- Joins a drive wheel to its gear motor in an indoor robot. Two per robot, 4,000 a year.
- Datum: the gearbox's front face, distances outward along the shaft.
- Shaft: 8 mm, ending at 22, with a 12 mm shoulder at 4. A 2 x 2 x 14 key is centred at 13 and stands 0.8 mm out of the shaft. The shaft's end has an M3 thread; a 12 mm washer is to press the piece against the shoulder.
- Wheel: a 3 mm web whose inner face lies at 22, with a 16.2 mm bore and four holes for M4 screws on a 29 mm circle.
- Around the shaft, a bracket reaches to 3 and four screw heads to 5.2; the heads leave a free circle of 27.4 mm.
- Torque: 3 N m at peak, either way. Radial load: 90 N at 24.
- The wheel must run true.

For the wheel to run true, the bore, the wheel's pilot and the flange face have to agree, so I turn all three in one chucking from 6061-T6 bar. The bore is reamed to H7.

The barrel is 20 mm across and passes between the motor's screw heads with 3.7 mm to spare on each side. It starts on the shaft's shoulder. A flange of 38 x 6 mm backs the wheel's web at 22 mm and is tapped M4 in four places. The 16 mm pilot goes 3 mm into the web. It ends 3 mm beyond the shaft, so the end washer presses on the hub and not on the shaft.

Torque goes through the key. At 3 N m the force at its side is about 3,000 / 4.4 = 680 N. On 0.8 x 12 mm of straight flank that is 71 MPa, which the alloy bears well. The keyway is broached right through, 1 mm deep.

The model, in build123d:

```python
"""Hub. z points outward along the shaft; z = 0 is the flange's face against the web, 22 mm from the gearbox's front face."""

from math import sqrt
from build123d import *

SIDES = (-1, 1)
WEB = 3
SHAFT_D = 8
KEY = 2
KEYWAY = 1
HUB_D, HUB_LONG, HUB_FLANGE_D, HUB_FLANGE, HUB_PILOT, HUB_PCD, HUB_CHAMFER = 20, 18, 38, 6, 16, 29, 0.5


def grid(pitch, x=0, y=0):
    """The four corners of a hole pattern."""
    return [(x + a * pitch[0] / 2, y + b * pitch[1] / 2) for a in SIDES for b in SIDES]


WHEEL_SCREWS = grid((HUB_PCD / sqrt(2), HUB_PCD / sqrt(2)))

with BuildPart() as hub:
    with BuildSketch(Plane.XZ):
        Polygon((0, -HUB_LONG), (HUB_D / 2, -HUB_LONG), (HUB_D / 2, -HUB_FLANGE), (HUB_FLANGE_D / 2, -HUB_FLANGE), (HUB_FLANGE_D / 2, 0), (HUB_PILOT / 2, 0), (HUB_PILOT / 2, WEB), (0, WEB), align=None)
    revolve(axis=Axis.Z)
    chamfer([edge for edge in hub.edges().filter_by(GeomType.CIRCLE) if edge.radius == HUB_FLANGE_D / 2 or edge.center().Z in (-HUB_LONG, WEB)], HUB_CHAMFER)
    Cylinder(SHAFT_D / 2, 3 * HUB_LONG, mode=Mode.SUBTRACT)  # reamed H7 for the 8 mm gearbox shaft
    chamfer([edge for edge in hub.edges().filter_by(GeomType.CIRCLE) if edge.radius == SHAFT_D / 2 and edge.center().Z < 0], HUB_CHAMFER)
    with Locations(*WHEEL_SCREWS):
        Cylinder(2, 2 * HUB_FLANGE + 1, mode=Mode.SUBTRACT)  # M4
    with BuildSketch():
        Rectangle(SHAFT_D / 2 + KEYWAY, KEY + 0.02, align=(Align.MIN, Align.CENTER))  # keyway
    extrude(amount=HUB_LONG, both=True, mode=Mode.SUBTRACT)

result = hub.part
```
